A wearable device's upright back plate and its waist plate stand at 22° to each other, and this block joins them. Datum is the centre of the face on the back plate. There, four M4 screws hold at ±17 mm across and ±10 mm up, and two 4 mm pins, 16 mm long, locate at ±17 mm on the centreline and stand 9 mm proud. The waist plate's face passes 15.7 mm behind the datum, and two M5 screws come square through it at mid-height, 7.2 mm toward the thin end and 4.9 mm toward the thick end, reaching 8 mm in. The M4 screws go in from the waist-plate side with 2500 N each. A leaning hand brings 15 N m of forward tilt. Five are needed a year, in black, for indoor wear.

The clamp load must not fade, so the block is metal: aluminium 6061, light and quick to cut. It is sawn to the slant, milled, and black anodised.

It is 45 mm wide and 35 mm high, which takes in all screws with material round them. The thickness runs from 6.6 to 24.7 mm. The M4 heads sink in 8 mm bores that leave a 3 mm seat at every screw, so one screw length fits all four and the heads stay below the waist plate.

The pin holes are reamed to 3.98 mm for a press fit. Each pin sits 7 mm deep, and the block is 8.8 mm thick at the thinner one.

The M5 threads are 9.5 mm deep and square to the slanted face; they end just short of the front. Under the tilt the waist plate pries about the block's edge, 17.5 mm from the screws: 15,000 / 17.5 / 2 = 430 N each, or about 30 MPa in an M5.

CAD program (build123d, mm):

```python
"""Wedge. Its square face on x = 0; the slanted one bears on the waist plate."""

import math
from build123d import *

BASE = 60
HEAVY = 10
LEAD_IN = 0.3
CLEAR = {2: 2.4, 2.5: 2.9, 3: 3.4, 4: 4.5, 5: 5.5, 6: 6.6}
PITCH = {2: 0.4, 2.5: 0.45, 3: 0.5, 4: 0.7, 5: 0.8, 6: 1}
BACK_X = 42
REAR_X = BACK_X + HEAVY
VEST_AT = (82, -65.5, 57)
VEST_TURN = 22
WEDGE_Y, WEDGE_Z, WEDGE_W, WEDGE_H = -BASE / 2, 57.5, 45, 35  # joins frame and waist plate
WEDGE_PITCH, WEDGE_SEAT, WEDGE_BORE = (34, 20), 3, 8  # its screws go in from the rear
WEDGE_SCREWS = [(s * WEDGE_PITCH[0] / 2, t * WEDGE_PITCH[1] / 2) for s in (-1, 1) for t in (-1, 1)]
WEDGE_DOWELS = [(s * WEDGE_PITCH[0] / 2, 0) for s in (-1, 1)]
WEDGE_DOWEL = (4, 16)
DOWEL_PRESS = WEDGE_DOWEL[0] - 0.02
WEDGE_TAP, VEST_BOLTS = 9.5, [(x, WEDGE_Z - VEST_AT[2]) for x in (-46, -33)]
WEDGE_T = VEST_AT[0] - REAR_X - (WEDGE_Y - VEST_AT[1]) * math.tan(math.radians(VEST_TURN))
FLIP = Rot(180, 0, 0)
VEST = Pos(*VEST_AT) * Rot(0, 0, VEST_TURN - 90) * Rot(90, 0, 0)
WEDGE = Pos(REAR_X, WEDGE_Y, WEDGE_Z)


def tapped(d, depth):
    """The room of a blind tapped hole, downward from z = 0: thread, two pitches of core hole, drill point."""
    core, bottom = (d - PITCH[d]) / 2, depth + 2 * PITCH[d]
    with BuildPart() as room:
        with BuildSketch(Plane.XZ):
            Polygon((0, 0), (0, -bottom - 0.6 * core), (core, -bottom), (core, -depth), (d / 2, -depth), (d / 2, 0), align=None)
        revolve(axis=Axis.Z)
    return room.part


rise = WEDGE_W / 2 * math.tan(math.radians(VEST_TURN))
with BuildPart() as wedge:
    with BuildSketch():
        Polygon((0, WEDGE_W / 2), (0, -WEDGE_W / 2), (WEDGE_T + rise, -WEDGE_W / 2), (WEDGE_T - rise, WEDGE_W / 2), align=None)
    extrude(amount=WEDGE_H / 2, both=True)
    with Locations(Plane.YZ.offset(WEDGE_T + rise)), Locations(*WEDGE_SCREWS):
        CounterBoreHole(CLEAR[4] / 2, WEDGE_BORE / 2, WEDGE_T + rise - WEDGE_SEAT)
    with Locations(*[Pos(0, y, z) * Rot(0, -90, 0) for y, z in WEDGE_DOWELS]):
        CounterSinkHole(DOWEL_PRESS / 2, DOWEL_PRESS / 2 + LEAD_IN, counter_sink_angle=90)
    with Locations(*[WEDGE.inverse() * VEST * Pos(x, y) * FLIP for x, y in VEST_BOLTS]):
        add(tapped(5, WEDGE_TAP), mode=Mode.SUBTRACT)

result = wedge.part
```
